Thirteen cables leave the connector box in a robot's base through one wall. They must be held there, because the bundle above is twisted by ±185° at the base axis. The wall has a round recess, 94 mm across and 13 deep, with a 78 mm hole in its floor. A steel plate with a 78 mm bore is screwed over it.

Nine cables keep places set further up (diameter at x, y from the centre, mm): 14 at -19.5, 0; 7 at -8, 17; 11 at 18, 0; 7 at 6, 17; 9 at -5.5, 6; 7 at -5.5, -4.5; 8 at 5.5, 6; 6 at 5.5, -4; 8 at 22, 17. Four more, two of 14 and two of 7, branch off early; place them as you like. All arrive with plugs fitted. Grease and dust are about. One per robot, 200 a year.

Squeezed rubber can hold thirteen cables of six sizes at once, so the part is a thick disc with a hole for each. It is 95 mm across for a 94 recess, and 15 thick for 13 of depth. When the plate is screwed down, the 2 mm that is left over presses the rubber in on the cables. Each hole is also cut 0.5 mm under its cable.

The nine fixed cables fill the middle and top, so the other four go below. The two of 14 sit at (14, -20) and (-12, -20), with their thin partners outside them at (29, -16) and (-26, -16). At least 4.5 mm of rubber stays round these four, and all holes lie inside the 78 mm bore, so no cable rubs on steel.

NBR withstands the grease. The disc and its holes are cut from 15 mm sheet by water jet: a laser would char rubber this thick and give off poisonous fumes, and a drill would drag the holes out of size. As the plugs are already on, a knife slits it from the rim to each hole at assembly, and the recess closes the slits again.

CAD program (CadQuery, mm):

```python
"""Base grommet."""

import cadquery as cq

# cable diameter and its place in the grommet
HARNESS = {"J1": ((14, (14, -20)), (7, (29, -16))),
           "J2": ((14, (-12, -20)), (7, (-26, -16))),
           "J3": ((14, (-19.5, 0)), (7, (-8, 17))),
           "J4": ((11, (18, 0)), (7, (6, 17))),
           "J5": ((9, (-5.5, 6)), (7, (-5.5, -4.5))),
           "J6": ((8, (5.5, 6)), (6, (5.5, -4))),
           "user": ((8, (22, 17)),)}
LARGE_GLAND_RECESS = 94
GROMMET_T = 15
GROMMET_GRIP = 0.5


# a knife slits it from its rim to each hole, so that it goes on the finished leads; the slits are left out
grommet = cq.Workplane("XY").circle((LARGE_GLAND_RECESS + 1) / 2).extrude(GROMMET_T)
for cables in HARNESS.values():
    for d, place in cables:
        grommet = (
            grommet.faces(">Z").workplane(origin=(0, 0, 0))
            .pushPoints([place])
            .hole(d - GROMMET_GRIP)
        )

result = grommet
```
